A flat ceramic heater lies in paste on one side of a small copper block in a 3D printer's hot end, and this clip presses it on. The block is 10 mm wide and 16.5 mm high; the heater is 7.8 x 12.5 mm, and its outer face is 8.5 mm from the block's opposite face. The clip must press with about 10 N on the heater's middle, since load on an edge can crack the ceramic. It goes on from one side of the block, by hand, and works at 300 °C. One hot end takes one clip, and 300,000 are needed a year.

A U-shaped spring round block and heater needs no thread in the hot copper. It is blanked from 0.4 mm stainless 301 strip, 10 mm wide, and formed on a multi-slide. Ordinary spring steel would rust and lose its temper sooner at 300 °C.

Straight jaws would press on the heater's edge, so they toe in by 8 degrees and touch only at a rounded waist, 6.5 mm from the back. That is 0.5 mm short of the heater's middle, and 3.4 mm from its nearer edge. Free, each jaw stands 0.28 mm inside the face that it presses. Jaws and back bend together, but the round corners shorten what can bend: over half the clip, length times lever squared adds up to 266 mm³. The force is 0.28 x 193,000 x 0.0533 / 266 = 11 N, close to the 10 N asked for. That is why CLIP_WAIST is 4.1 mm: at 4 mm each jaw would stand 0.38 mm inside and press with 15 N, half more than is asked for. At the back, the 11 N make 11 x 6.5 / 0.27 = 265 MPa.

Beyond the waist, 2 mm lips flare out by 30 degrees and open the clip as it is pushed on. The back stays 1.8 mm off the block, so it is free to bend. How much force is left after long use at 300 °C is to be tested.

The part in build123d (millimetres):

```python
"""Heater clip. Drawn free. Its jaws toe in and touch only close to the heater's middle, each 0.28 inside what it presses: 11 N."""

import math
from build123d import *

UP = (0, 0, 1)


def moved(spots, by, turn=0):
    c, s = math.cos(math.radians(turn)), math.sin(math.radians(turn))
    return [(by[0] + c * u - s * v, by[1] + s * u + c * v) for u, v in spots]


HEATER_T = 1.5
CLIP_T, CLIP_Z, CLIP_BACK, CLIP_TOE, CLIP_FLARE, CLIP_LIP = 0.4, (8.5, 18.5), -7, 8, 30, 2
CLIP_R, CLIP_WAIST = 4.5 * CLIP_T, 4.1  # of its middle line
CLIP_LINE = [(CLIP_BACK, CLIP_WAIST - CLIP_BACK * math.tan(math.radians(CLIP_TOE))), (0, CLIP_WAIST), *moved([(CLIP_LIP, 0)], (0, CLIP_WAIST), CLIP_FLARE)]

with BuildPart() as clip:
    with BuildSketch(Plane((0, HEATER_T / 2, CLIP_Z[0]))):
        with BuildLine():
            FilletPolyline(*[(x, -y) for x, y in reversed(CLIP_LINE)], *CLIP_LINE, radius=CLIP_R)
        trace(line_width=CLIP_T)
    extrude(amount=CLIP_Z[1] - CLIP_Z[0], dir=UP)

result = clip.part
```
